A bar with six thread catchers slides forward and back under the beam of an embroidery machine. It rides on two 10 mm rods, 1,600 mm apart. Each rod runs in a linear ball bush, 19 mm outside and 29 mm long, and I need the piece that holds the bush.

- The beam's flat steel underside is 125 mm above the table. Welding to it is fine.
- The rod's axis is 55 mm above the table and runs front to back.
- The cloth frame passes below, up to 20 mm above the table.

The bar's weight puts 10 N on each rod, up to 136 mm in front of the bush's middle. At the end of the forward stroke a clip on each rod stops against the bush, and the drive can press it there with up to 250 N. The two bushes must end up in line with each other. 120 a year.

The bush has to hang 70 mm below the beam, so a plate standing across the rod, welded on by its upper edge, is the shortest way there. It is laser-cut from 12 mm S235 and painted with the stand. A laser cannot hold the bush's fit through 12 mm, so it cuts the hole 1 mm small, and the hole is then bored to size. It is plugged while the stand is painted, since the bush is glued to bare steel.

It is 32 mm wide, which leaves 6.4 mm of steel beside the hole. The lower corners are rounded at 12 mm, and the lowest edge is 39 mm above the table, 19 mm clear of the frame.

The thickness answers the push at the end of the stroke: 250 N at 70 mm makes 17.5 N m at the weld. With 32 × 12²/6 = 768 mm³ that is 23 MPa.

The hole is bored to 19.25 mm. A press fit would squeeze the bush and hold whatever angle the weld left. So the bushes are glued in with retaining compound, and lined up on two straight bars before it sets.

The 0.04 mm of play of a running fit would be too little for that. Over 12 mm of plate it lets a bush tilt by only 0.19°, and a weld can pull the plate 1° out of square. The hole's 0.25 mm allows 1.2°. The compound is a grade that fills gaps of 0.3 mm.

The part in CadQuery (millimetres):

```python
"""Catcher hanger.

The origin lies on the rod's axis, in the plate's front face; y points up and z to the rear.
TABLE_Z and BEAM_Z are heights above the floor, CATCHER_Z is the axis's height above the table.
"""

import cadquery as cq

GLUE_PLAY = 0.25  # lets the bush tilt by 1.2 degrees, to be lined up before the gap-filling compound sets
TABLE_Z = 845
BEAM_Z = 970
CATCHER_Z = 55

result = (
    cq.Workplane("XY", origin=(0, -16, 0))
    .box(32, 16 + BEAM_Z - TABLE_Z - CATCHER_Z, 12, centered=(True, False, False))
    .edges("|Z").edges("<Y").fillet(12)
    .faces("<Z").workplane(origin=(0, 0, 0))
    .hole(19 + GLUE_PLAY)
)
```
